The lid of a microplate shaker hangs on a hollow arm, 125 mm wide and open underneath, and this part closes the arm over its wires and its two hinge pivots, and moves with it. Measured from the hinge axis, the arm ends in the upper half of a barrel of 10.5 mm radius round 9 mm pivot shafts with 13 mm sleeves, and starts at the wall of a heater frame 39.5 mm in front and 20 mm up, where a notch 10 mm wide lets the wires out. Inside the arm two bosses of 5 mm diameter, 54.5 mm to either side of its middle and 13 mm in front of the axis, end 16 mm above the axis and take 2.2 x 9.5 mm tapping screws from below. With the lid shut it must clear a microplate's top edge 37.8 mm in front and 17.6 mm up, the moving deck's rails 31 mm in front and 6.5 mm up, a fixed lip from 11.5 to 16 mm in front whose top is 8.5 mm below the axis, and the housing 12 mm below; it bears no hinge load, is wiped with 70% ethanol, and 1,500 are needed a year.

The cover completes the barrel and closes the way from there to the heater frame. It meets the lid's half at the height of the axis. Pivots and wires can thus be laid in the open arm first, and the cover put on afterwards from below.

From the frame its face drops at about 48° to a knee 16 mm in front of the axis, then at about 16° into the barrel. This passes behind the microplate's top edge and the deck's rails, and above the fixed lip. The barrel's underside stays 1.5 mm above the housing.

I mould it in flame-retardant PC-ABS with 2.5 mm walls. Inside the barrel that leaves 1.5 mm round the pivots' sleeves. A tongue 8.4 mm wide shuts the notch in the heater frame below the wires.

Two screws hold it, since it bears no hinge load. Their heads lie deep in wells that rise into the arm. The wells widen downward, so the mould forms them without a slide.

The part in OpenSCAD (millimetres):

```openscad
// Hinge cover, as it sits with the lid shut: x across, y to the rear, z up.
// The origin is on the bench under the middle of the deck; the hinge axis lies at y = 103, z = 104.

$fn = 96;
eps = 0.01;

HALF = 134;
TOP = 92;
HINGE_Y = 103;
HINGE_Z = 104;
BARREL_R = 10.5;
ARM_HALF = 62.5;
ARM_WALL = 2.5;
ARM_DRAFT = 0.7;
LID_PLATE = [210, 136, 2];
LID_PLATE_Z = 124;
LID_PLATE_Y = -6;
FRAME_RIM = 1.5;
FRAME_NOTCH = 10;
// y, z of the cover's face, from the heater frame to the barrel
COVER_LINE = [
    [LID_PLATE_Y + LID_PLATE[1] / 2 + FRAME_RIM + 0.7, LID_PLATE_Z + 0.3],
    [87, 98.5],
    [96.3, 95.9]
];
COVER_SCREWS = [[-54.5, 90], [54.5, 90]];
COVER_SEAT = 120;
PIVOT_D = 9;

function unit(v) = v / norm(v);
function left(v) = [-v[1], v[0]];

// COVER_LINE moved into the arm by inset; it ends on the barrel, drawn in as far.
function cover_line(inset) =
    let (
        a = COVER_LINE[0],
        b = COVER_LINE[1],
        c = COVER_LINE[2],
        v = unit(c - b),
        m = left(unit(b - a)),
        n = left(v),
        knee = b + (m + n) * (inset / (1 + m * n)),
        hinge = [HINGE_Y, HINGE_Z] - knee,
        along = hinge * v,
        reach = along - sqrt(pow(BARREL_R - inset, 2) - hinge * hinge + along * along)
    )
    [a + m * inset, knee, knee + v * reach];

// Where cover and lid meet: the inside of the cover's slope, down to the height of the hinge axis.
function arm_split() =
    let (line = cover_line(ARM_WALL), tip = line[0], knee = line[1])
    [tip, tip + (knee - tip) * ((tip[1] - HINGE_Z) / (tip[1] - knee[1]))];

// The barrel's underside, from the point start to the height of the hinge axis.
function barrel_arc(start, r, steps = 48) =
    let (a0 = atan2(start[1] - HINGE_Z, start[0] - HINGE_Y))
    [for (i = [0:steps])
        let (a = a0 * (1 - i / steps))
        [HINGE_Y + r * cos(a), HINGE_Z + r * sin(a)]];

// An upright round of diameter d at z0 that widens downward to z1 by draft.
module pin(at, d, z0, z1, draft = 0) {
    translate([at[0], at[1], z1])
        cylinder(h = z0 - z1, r1 = d / 2 + (z0 - z1) * tan(draft), r2 = d / 2);
}

// A y, z profile drawn out along x.
module along_x(length) {
    rotate([90, 0, 90])
        linear_extrude(height = length, center = true)
            children();
}

// The slab x +- half at height z, which widens upward by draft.
module wedge(half, z, draft) {
    low = half - 50 * tan(draft);
    high = half + (160 - z) * tan(draft);
    rotate([90, 0, 0])
        linear_extrude(height = 400, center = true)
            polygon([[-low, z - 50], [low, z - 50], [high, 160], [-high, 160]]);
}

// The hinge cover's outside, or with inset the trough in it.
module cover_body(inset) {
    line = cover_line(inset);
    split = arm_split();
    tip = split[0];
    foot = split[1];
    r = BARREL_R - inset;
    top = inset > 0
        ? [[HINGE_Y + r, HINGE_Z + eps], [foot[0], HINGE_Z + eps], foot]
        : [foot, tip, COVER_LINE[0]];
    intersection() {
        along_x(2 * HALF)
            polygon(concat(top, [line[1]], barrel_arc(line[2], r)));
        wedge(ARM_HALF - inset, HINGE_Z, ARM_DRAFT);
    }
}

// The screw posts, which end inside the cover's wall.
module posts() {
    intersection() {
        for (p = COVER_SCREWS)
            pin(p, 7.6, COVER_SEAT, 99, 0.6);
        translate([0, 0, ARM_WALL / 2])
            along_x(2 * ARM_HALF)
                polygon(concat(COVER_LINE, [[COVER_LINE[2][0], COVER_LINE[0][1]]]));
    }
}

difference() {
    union() {
        difference() {
            cover_body(0);
            cover_body(ARM_WALL);
        }
        // a tongue shuts the notch in the heater frame
        translate([-(FRAME_NOTCH - 1.6) / 2, COVER_LINE[0][0] - 3.6 / 2, COVER_LINE[0][1]])
            cube([FRAME_NOTCH - 1.6, 3.6, 1.2]);
        posts();
    }
    for (p = COVER_SCREWS) {
        pin(p, 4.6, COVER_SEAT - 2, TOP, 0.6);
        pin(p, 2.5, COVER_SEAT + eps, COVER_SEAT - 2 - eps);
    }
    translate([0, HINGE_Y, HINGE_Z])
        rotate([0, 90, 0])
            cylinder(h = 2 * ARM_HALF + 1, r = PIVOT_D / 2 + 0.3, center = true);
}
```
